- Function: clamp two bearing inner rings on a shaft that runs at 80,000 rpm.
- Datum: the rear face of the last inner ring, z rearward. That face reaches out to Ø10.56.
- Shaft: Ø8.003 journal to z 1.0, run-out and relief to 2.6, M8 × 0.5 thread to 5.0.
- Fitting: it comes on from the rear over a finished Ø7.4 rotor, which is already balanced.
- Round it: a stationary guard with a Ø11.12 bore, z 0 to 5.3. As little cooling air as possible may pass between the two.
- Number: 1,500 a year.

A thread alone centres poorly, and at this speed that would spoil the balance. The first 1.8 mm is therefore a plain 8.01 mm bore; 1 mm of it runs on the full ground journal, with 0.007 mm play. The M8 × 0.5 thread behind it engages for 2.4 mm. Its crests stand at about 7.46 mm and just clear the 7.4 mm rotor.

The rim is 11 mm, so 0.06 mm is left to the guard and little air gets through. A 0.3 mm chamfer brings the clamping face down to 10.4 mm, which keeps it on the inner ring.

Two opposite flats, 10 mm across, take a spanner. They cover only the last 2 mm, so the gap stays close for 2.7 mm ahead of them, and as a pair they balance.

It is turned from 42CrMo4, with its face ground square. Spin stress in the rim is only about 17 MPa.

CAD program (CadQuery, mm):

```python
"""Lock ring."""

import cadquery as cq

EDGE = 0.3  # usual chamfer
SLIP = 0.02
JOURNAL_D = 8
LOCK_THREAD, LOCK_D, LOCK_L, LOCK_PILOT, LOCK_FLATS, LOCK_FLAT_L = 8, 11, 5, 1.8, 10, 2  # M8 x 0.5, centred on the journal

ring = (
    cq.Workplane("XY")
    .circle(LOCK_D / 2)
    .extrude(LOCK_L)
    .edges("%CIRCLE")
    .chamfer(EDGE)
    .faces("<Z")
    .workplane()
    .hole(LOCK_THREAD)
    .faces("<Z")
    .workplane()
    .hole(JOURNAL_D + SLIP / 2, LOCK_PILOT)
)

flats = (
    cq.Workplane("XY", origin=(0, 0, LOCK_L - LOCK_FLAT_L))
    .rarray(2 * LOCK_FLATS, 1, 2, 1)
    .rect(LOCK_FLATS, LOCK_FLATS)
    .extrude(LOCK_FLAT_L)
)

result = ring.cut(flats)
```
